A drone's battery needs a seat on two level tubes below the hub. The tubes are parallel, 6 mm in diameter, with axes 16 mm apart.

Take as datum the plane where each tube ends in a flat plug head, 6 mm across. A second head faces it there, and an M3 stud on the tube's axis pulls the two together on whatever stands between them. On one side of the datum the bare tubes run from 7 to 31 mm away. The tubes hang separately, so this part must also stop them from swivelling.

The battery is a soft pouch, 42 × 25 × 9 mm and 19 g, lying lengthwise along the tubes with its middle at the datum. An 8 × 0.6 mm silicone band round battery and tubes, stretched by a third, holds it down. In a full-throttle climb it presses with 0.4 N. We build 3,000 craft a year.

A soft pouch wants smooth walls and no screws near it, so I use an open tray in moulded polypropylene, 44.4 × 27.4 mm and 5 mm high. The battery has 0.3 mm of play on each side. The band is the main load: silicone with a modulus of about 2 MPa pulls with 2 × 1/3 × 8 × 0.6 = 3.2 N on each side, so with the climb's 0.4 N the floor carries up to 6.8 N. Spread evenly, half of that bends the tray over its middle rib with 3.4 × 10.5 = 36 N mm. A floor of 0.8 mm and walls of about the same thickness (together 44 mm⁴, with the rim 4 mm from the neutral axis) then see about 3 MPa. Polypropylene yields near 30 MPa, so they are enough. The walls lean 1° to leave the mould.

Two ribs, 1 mm thick and 5 mm deep, stand under the floor. The middle one has two 3.2 mm notches that drop over the studs, and the plug heads clamp it. The other stands 18 mm away and straddles both tubes with 6.1 mm notches. Held at two places along their length, the tubes can't swivel. All notches open downwards, so the tray goes on from above and the mould needs no slides. The floor stays 0.5 mm above the tubes.

The part in CadQuery (millimetres):

```python
"""Battery tray. The origin is the middle of the floor's underside."""

import math
import cadquery as cq

DRAFT, BLEND_R = 0.6, 0.4  # the ribs' draft in degrees; the radius where floor and walls meet inside
GRID = 8  # from the tray's middle to each tube's axis
HOLE_D = 3.2
TUBE_D = 6
CELL_L = 42
CELL_W = 25
TRAY_T, TRAY_H, TRAY_PLAY, TRAY_DRAFT = 0.8, 5, 0.3, 1
TRAY_L, TRAY_W = (size + 2 * (TRAY_PLAY + TRAY_T + 0.1) for size in (CELL_L, CELL_W))
TRAY_RIB_T, TRAY_RIB_H, TRAY_SADDLE_Y = 1, 5, -18  # the middle rib is clamped between the plugs; the saddle straddles both tubes
TRAY_RISE, TRAY_BLEND_R = TUBE_D / 2 + 0.5, 0.3  # from the tubes' axes to the floor; at the ribs' roots


def taper(height, angle=DRAFT):
    return height * math.tan(math.radians(angle))


def rounded_rect(width, length, radius):
    return cq.Sketch().rect(width, length).vertices().fillet(radius)


def hanging_trapezoid(plane, width, inset):
    """A rib's outline: full width at the floor, narrower by the inset on each side at its foot."""
    top, foot = width / 2, width / 2 - inset
    return (
        cq.Workplane(plane)
        .polyline([(-top, 0), (-foot, -TRAY_RIB_H), (foot, -TRAY_RIB_H), (top, 0)])
        .close()
    )


def tray_rib(notch_d, flank):
    """Stands under the floor, with a notch over each tube or its stud."""
    rib = hanging_trapezoid("XZ", TRAY_W - 2 * TRAY_T, taper(TRAY_RIB_H, 90 - flank)).extrude(TRAY_RIB_T, both=True)
    rib = rib.intersect(hanging_trapezoid("YZ", TRAY_RIB_T, taper(TRAY_RIB_H)).extrude(TRAY_W, both=True))
    r = notch_d / 2
    mouth = r + taper(TUBE_D, 3)
    notch = (
        cq.Workplane("XZ", origin=(0, 0, -TRAY_RISE))
        .moveTo(-r, 0)
        .threePointArc((0, r), (r, 0))
        .lineTo(mouth, -TUBE_D)
        .lineTo(-mouth, -TUBE_D)
        .close()
        .extrude(2 * TRAY_RIB_T, both=True)
    )
    for x in (-GRID, GRID):
        rib = rib.cut(notch.translate((x, 0, 0)))
    return rib


pocket = (
    cq.Workplane("XY", origin=(0, 0, TRAY_T))
    .placeSketch(rounded_rect(CELL_W + 2 * TRAY_PLAY, CELL_L + 2 * TRAY_PLAY, TRAY_T))
    .extrude(TRAY_H, taper=-TRAY_DRAFT)
    .faces("<Z")
    .edges()
    .fillet(BLEND_R)
)

tray = (
    cq.Workplane("XY")
    .placeSketch(rounded_rect(TRAY_W, TRAY_L, 2 * TRAY_T))
    .extrude(TRAY_H, taper=TRAY_DRAFT)
    .cut(pocket)
)
for y, notch_d, flank in ((0, HOLE_D, 60), (TRAY_SADDLE_Y, TUBE_D + 0.1, 85)):
    tray = tray.union(tray_rib(notch_d, flank).translate((0, y, 0)))

# the ribs' roots, inside the outline of the floor's underside
root_x, root_y = TRAY_W / 2 - TRAY_T / 2, TRAY_L / 2 - TRAY_T / 2
tray = tray.edges(
    cq.selectors.BoxSelector((-root_x, -root_y, -0.1), (root_x, root_y, 0.1), boundingbox=True)
).fillet(TRAY_BLEND_R)

result = tray
```
